Each leg of a motorcycle centre stand needs a foot: two per stand, 4,000 a year.

The leg is a 22 × 3.5 mm tube. With the stand down, it reaches the ground leaning 20° forward and 13° outward. Use the point where its axis meets the foot as datum. The tube's end is cut to follow the foot's upper face, flat or bent.

As the stand is trodden down, the legs first touch the ground while trailing about 17° behind vertical. The bike then rocks over the front of the feet until they lie flat. One foot may take 1,550 N at first touch. Parked, each takes 1,150 N, and pressure on the road should stay below 1 MPa.

The tube has no other opening and must be able to drain and breathe through the foot. Wet, salty roads.

The foot has to roll first and then lie flat. It is 3 mm S235, laser cut with one brake bend, then welded on and powder coated.

The sole is 46 mm wide and runs 34 mm back from the leg's axis. With its heel corners rounded to 22 mm it bears on about 1,340 mm², or 0.86 MPa at 1,150 N.

The toe starts right under the axis and turns up 77° on a 6 mm inside radius, twice the thickness. The first touch falls on this bend, about 5 mm ahead of the axis and still under the tube's end, so the load goes up the leg and doesn't bend the sheet. The toe stands 20 mm high.

Half of a 4 mm hole, 8 mm behind the axis, opens into the rear of the tube's bore. The hole stays clear of the bend.

The model, in CadQuery:

```python
"""Foot. A round-heeled sole with an upturned toe; the origin lies under the leg."""

import math

import cadquery as cq

VENT, DRAIN_AT = 4, 8  # each leg vents and drains through its sole
SHEET, SHEET_R = 3, 6
FOOT_WIDTH, FOOT_HEEL, HEEL_R, TOE_ANGLE, TOE_LENGTH = 46, 34, 22, 77, 13


def bend_point(radius, angle):
    """Gives the point of the toe's bend at a radius, an angle on from the flat."""
    a = math.radians(angle)
    return (-radius * math.sin(a), SHEET + SHEET_R - radius * math.cos(a))


foot = (
    cq.Workplane("XZ")
    .moveTo(FOOT_HEEL, 0)
    .lineTo(0, 0)
    .threePointArc(
        bend_point(SHEET_R + SHEET, TOE_ANGLE / 2),
        bend_point(SHEET_R + SHEET, TOE_ANGLE),
    )
    .polarLine(TOE_LENGTH, 180 - TOE_ANGLE)
    .polarLine(SHEET, 90 - TOE_ANGLE)
    .lineTo(*bend_point(SHEET_R, TOE_ANGLE))
    .threePointArc(bend_point(SHEET_R, TOE_ANGLE / 2), (0, SHEET))
    .lineTo(FOOT_HEEL, SHEET)
    .close()
    .extrude(FOOT_WIDTH / 2, both=True)
    .edges("|Z and >X")
    .fillet(HEEL_R)
    .copyWorkplane(cq.Workplane("XY", origin=(0, 0, SHEET)))
    .pushPoints([(DRAIN_AT, 0)])
    .hole(VENT)
)

result = foot
```
